Each motor has three of these conductors, so we need 1,800 a year. One joins an M6 terminal stud on the motor's side to a winding tail inside the frame.

Measure from the stud's axis, upwards, and from the terminal block's face, towards the motor. The block reaches 18 mm above the stud. The way in has its centre 67 mm up. It starts 15 mm in from the block's face with a level slot, 11 mm wide and 3 mm high with round ends, through a 3 mm plate; behind the plate follows a lined hole of 9.5 mm bore. The tail's end stands 66 mm up and 40 mm in, and is soldered from below. An insulating sleeve with a 0.3 mm wall goes over the part in the hole.

The current is 76 A continuously and 150 A for short peaks. The stud's nut clamps the conductor, and cable lugs are changed on it in service.

The link must carry 76 A through a 3 mm high slot and a 9.5 mm hole and keep its shape when a nut is turned on it. Flat copper does both. It is cut by laser from 2 mm sheet, bent twice and tinned, which keeps the clamped face sound and helps soldering.

The strip is 8 mm wide: 16 mm², or 4.75 A/mm² at 76 A. With its sleeve it measures 8.6 × 2.6 mm, 9.0 mm across the corners, so it passes the hole, and the slot with 0.4 mm to spare in height. The lower end widens to a 13 mm eye with a 6.6 mm hole for the stud.

It stays flat for 19 mm, until it is past the block, then leans 9° towards the motor. The second bend turns it square into the frame, where it ends 43 mm in from the block's face, 3 mm past the tail's axis. Both bends have a 2 mm inside radius, equal to the thickness.

The part in CadQuery (millimetres):

```python
"""Phase link. From the middle of its eye, on the outer face; X runs up the motor and Z toward it."""

import math
import cadquery as cq

CLEARANCE = {3: 3.4, 4: 4.5, 5: 5.5, 6: 6.6, 8: 9}
PAD_X = -70
BLOCK_Z = 392
BLOCK_T = 18
POLE_DROP = 5
LINK_T, LINK_W, LINK_EYE_D, LINK_KNEE, LINK_LEAN, LINK_Z = 2, 8, 13, 19, 9, 453
LINK_END_X = -45
LINK_BEND_R = 2
POLE_Z = BLOCK_Z - POLE_DROP
BLOCK_FACE_X = PAD_X - BLOCK_T


def bends(points):
    """The edges across the strip at two corners of its outline."""
    first, second = (cq.selectors.NearestToPointSelector((x, 0, z)) for x, z in points)
    return first + second


LINK_RISE, LINK_REACH = LINK_Z - POLE_Z, LINK_END_X - BLOCK_FACE_X

lean = math.tan(math.radians(LINK_LEAN))
knee = LINK_KNEE + LINK_T * math.tan(math.radians(LINK_LEAN / 2))
inner = [(0, LINK_T), (LINK_KNEE, LINK_T), (LINK_RISE, LINK_T + (LINK_RISE - LINK_KNEE) * lean), (LINK_RISE, LINK_T + LINK_REACH)]
outer = [(LINK_RISE + LINK_T, LINK_T + LINK_REACH), (LINK_RISE + LINK_T, (LINK_RISE + LINK_T - knee) * lean), (knee, 0), (0, 0)]

strip = (
    cq.Workplane("XZ")
    .polyline(inner + outer)
    .close()
    .extrude(LINK_W / 2, both=True)
    .edges(bends(inner[1:3]))
    .fillet(LINK_BEND_R)
    .edges(bends(outer[1:3]))
    .fillet(LINK_BEND_R + LINK_T)
)
eye = cq.Workplane("XY").circle(LINK_EYE_D / 2).extrude(LINK_T)
bore = cq.Workplane("XY").circle(CLEARANCE[6] / 2).extrude(LINK_T)

result = strip.union(eye).cut(bore)
```
